At the far end of a belt-driven slide, a plate carries the belt's idler and also ends the carriage's travel. Distances run outward from the rail's middle and up from its centreline: M5 screws into the rail's side slot at 118 and 138 mm on the centreline, the idler's M5 axle at 163.5 mm and 15.5 mm up, and the rail's end at 145 mm. The carriage's plate, 11.5 to 13.8 mm up, must stop at 111 mm. A motor passes overhead at 18.3 mm up and comes out as far as 129 mm. The belt's two runs pull the idler inward with up to 74 N, in the rail's mid-plane, 10 mm from the plate's face, and the belt has to be tightened at assembly. Two go into each mount, 1,000 a year, for indoor use.

The plate must be low where the motor passes and high where the idler sits, so its top edge has a step. It is 15 mm above the centreline out to 138 mm, which leaves the motor 3.3 mm and still catches the carriage's plate, though the rounded corner lets only its lowest 0.5 mm touch. Beyond that it rises to 26 mm and leaves 8 mm of metal over the axle's hole.

I laser-cut it from 2.28 mm 6061-T6. At the rail's end it is 36 mm high, and the belt's offset of 11.1 mm to the sheet's middle gives 74 x 11.1 / (36 x 2.28² / 6) = 26 MPa.

There is no tensioner. The rail's slot lets the whole plate slide outward before its screws are tightened, so plain round holes are enough. At 5.1 mm they fit the M5 screws closely. The inner edge is the carriage's stop. Corners have a 3 mm radius, and the plate is anodised black.

The part in build123d (millimetres):

```python
"""Idler plate. Its inner edge stops the carriage; the step lets the pan motor pass over it.

The origin is the rail's middle, on its centreline. Outward is toward -x, so 111 mm out is x = -111; y is up, and z = 0 is the sheet's middle.
"""

from build123d import *

RAIL = 20
FACE = RAIL / 2
SHEET = 2.28  # 0.090 inch
CORNER = 3
M5_CLOSE = 5.1
IDLER_U, IDLER_W = -163.5, 15.5  # idler and pulley hold the belt's return run 1.5 over the slot's floor and 1.5 under its lips
RAIL_SCREWS_U = (118, 138)
IDLER_PLATE_START, IDLER_PLATE_STEP, IDLER_PLATE_END = -111, -138, -174
IDLER_PLATE_LOW, IDLER_PLATE_TOP = 15, 26

with BuildPart() as plate:
    with BuildSketch() as blank:
        Polygon((IDLER_PLATE_END, -FACE), (IDLER_PLATE_START, -FACE), (IDLER_PLATE_START, IDLER_PLATE_LOW), (IDLER_PLATE_STEP, IDLER_PLATE_LOW),
                (IDLER_PLATE_STEP, IDLER_PLATE_TOP), (IDLER_PLATE_END, IDLER_PLATE_TOP), align=None)
        fillet(blank.vertices(), CORNER)
        with Locations((IDLER_U, IDLER_W)):
            Circle(M5_CLOSE / 2, mode=Mode.SUBTRACT)
        with Locations(*[(-u, 0) for u in RAIL_SCREWS_U]):
            Circle(M5_CLOSE / 2, mode=Mode.SUBTRACT)
    extrude(amount=SHEET / 2, both=True)

result = plate.part
```
